In a robot's track suspension, a rod crosses between the two plates of a swinging arm. It limits the tilt of a wheel rocker, and strikes a rubber-like buffer when the arm reaches full lift.

Measured from the rod's middle:

- Arm plates: inner faces at ±27.4 mm, 6 mm thick, each with a reamed 10 mm hole
- An M6 screw outside each plate holds it to the rod
- Rocker plates: from ±19.6 to ±25.6 mm, with arc slots 13.2 mm wide that the rod must pass freely
- Buffer: touches the middle 34 mm, with about 5 kN at full lift (estimate, to be tested)
- Wet and muddy
- 300 a year

Bending at the buffer governs this rod. With 5 kN spread over 34 mm and supports at the plates' middles, 30.4 mm out, the moment is 2,500 × (30.4 - 8.5) = 54,750 N mm. The slots leave room for a 12 mm body with 0.6 mm each side. Its section modulus is 170 mm³, so the stress is 323 MPa. Plain carbon steel would leave little reserve for a hard landing; heat-treated 42CrMo4 leaves plenty.

Each end steps down to a 9.95 mm pilot that carries the load into the reamed hole, so the screw only clamps. The shoulders set the plates 54.8 mm apart. Pilots stop 0.5 mm below the plates' outer faces, which lets the screws pull the plates tight.

The M6 threads are 17 mm deep and leave the rod's middle solid. It is turned from bright bar and zinc-plated.

CAD program (build123d, mm):

```python
"""Rear stop rod."""

from build123d import *

PLATE_T = 6
FRAME_U = 43
ARM_GAP = 1.8  # between nested plates: a bush's flange, a shim and the end play
WIDE_U, NARROW_U, ROCKER_U = (round(FRAME_U - k * (PLATE_T + ARM_GAP), 1) for k in (1, 2, 3))
SLIP = 0.05
ROD_D = 12
ROD_PILOT_D = 10
PLATE_GAP = 0.5
PITCH = {3: 0.5, 4: 0.7, 5: 0.8, 6: 1, 8: 1.25, 10: 1.5}
CORE = {3: 2.5, 4: 3.3, 5: 4.2, 6: 5, 8: 6.8, 10: 8.5}
LEAD_IN = 0.5
ROD_THREAD = (6, 17)


def section(*corners):
    """Half the section of a turned piece, from corners (diameter, z) or (diameter, z, chamfer)."""
    points = []
    for k, corner in enumerate(corners):
        here, before, after = (Vector(c[0] / 2, c[1]) for c in (corner, corners[k - 1], corners[(k + 1) % len(corners)]))
        points += [here + (to - here).normalized() * corner[2] for to in (before, after)] if len(corner) > 2 else [here]
    with BuildSketch(Plane.XZ, mode=Mode.PRIVATE) as sketch:
        with BuildLine():
            Polyline(*points, close=True)
        make_face()
    return sketch.sketch


def pilot_depth(d, depth):
    return depth + 3 * PITCH[d]


def tapped_hole(d, depth):
    """A blind thread along -z, with the tap drill's hole and point below it."""
    core = CORE[d]
    with BuildPart(mode=Mode.PRIVATE) as hole:
        revolve(section((0, 0), (d, 0), (d, -depth), (core, -depth), (core, -pilot_depth(d, depth)), (0, -pilot_depth(d, depth) - 0.3 * core)), axis=Axis.Z)
    return hole.part


def tapped_pin(thread, *lengths):
    """A stepped pin with a thread in each end, from lengths (diameter, from z, to z)."""
    corners = [(0, lengths[0][1])]
    for k, (d, start, end) in enumerate(lengths):
        for z, beside in ((start, k - 1), (end, k + 1)):
            other = lengths[beside][0] if 0 <= beside < len(lengths) else 0
            corners.append((d, z, 0.3 if other else LEAD_IN) if d > other else (d, z))
    with BuildPart() as pin:
        revolve(section(*corners, (0, lengths[-1][2])), axis=Axis.Z)
        with Locations(Pos(0, 0, lengths[-1][2]), Location((0, 0, lengths[0][1]), (180, 0, 0))):
            add(tapped_hole(*thread), mode=Mode.SUBTRACT)
    return pin.part


def piloted_pin(thread, pilot, *lengths, reach=PLATE_T):
    """The same between two plates; a pilot enters each, and carries the load across."""
    low, high, end = lengths[0][1], lengths[-1][2], lengths[-1][2] + reach - PLATE_GAP
    return tapped_pin(thread, (pilot - SLIP, -end, low), *lengths, (pilot - SLIP, high, end))


result = piloted_pin(ROD_THREAD, ROD_PILOT_D, (ROD_D, -NARROW_U, NARROW_U))
```
